- Stops the piston of a small air cylinder softly at the end of its return stroke.
- Datum: floor of a blind recess in a steel cover. The recess is 12 mm in diameter and 2 mm deep, widened to 12.8 mm over its lowest 1 mm.
- The pad is pushed in by hand and must stay there without glue.
- The piston's flat 13 mm nose lands at 3.1 mm above the datum. At its centre are a 6.4 mm thread countersink and a flush stud end 4.7 mm in diameter.
- Static load 151 N at 10 bar, 226 N at proof.
- Moving mass about 0.73 kg at up to 0.5 m/s. Metal must not meet.
- Air must reach the covered piston face when the next stroke starts.
- Greased air chamber, 0 to 50 °C.
- 5,000 a year.

NBR stands grease, and 90 Shore A is hard enough for a small pad. The nose bears on about 73 mm² after the slot, the bevel and the thread opening are taken off, so 151 N gives 2.1 MPa.

The pad is 12 mm in diameter and 3.1 mm high, which leaves 1.1 mm of rubber above the recess to stop the piston. The moving parts bring 0.09 J at full speed. I estimate that the pad takes about 0.15 J with 6 bar behind the piston, and less at 10 bar; a test must confirm it.

A 12.8 mm bead at the foot, 1 mm high with a 0.4 mm chamfer, squeezes through the recess mouth and snaps under it. The 3 mm centre hole lets trapped air out as the pad goes in. A slot 1 mm wide and 0.5 mm deep across the top leads air under the piston.

It is compression moulded, parted above the bead's chamfer.

The model, in FreeCAD:

```python
"""Head cushion."""

import FreeCAD as App
import Part
from FreeCAD import Vector

PAD_D = 12
PAD_H = 3.1
PAD_HOLE = 3
PAD_BEAD_D = 12.8
PAD_BEAD_H = 1
CUSHION_BEVEL = 0.3
CUSHION_SLOT = (1, 0.5)                         # lets air onto the face that a cushion covers

pad = Part.makeCylinder(PAD_D / 2, PAD_H)
top = [e for e in pad.Edges if e.CenterOfMass.z > PAD_H - 0.01]
pad = pad.makeChamfer(CUSHION_BEVEL, top)

pad = pad.fuse(Part.makeCylinder(PAD_BEAD_D / 2, PAD_BEAD_H)).removeSplitter()
bottom = [e for e in pad.Edges if e.CenterOfMass.z < 0.01]
pad = pad.makeChamfer((PAD_BEAD_D - PAD_D) / 2, bottom)

hole = Part.makeCylinder(PAD_HOLE / 2, PAD_H + 2, Vector(0, 0, -1))
width, depth = CUSHION_SLOT
slot = Part.makeBox(PAD_BEAD_D, width, depth + 1,
                    Vector(-PAD_BEAD_D / 2, -width / 2, PAD_H - depth))
pad = pad.cut(hole).cut(slot)

result = pad
Part.show(result)
```
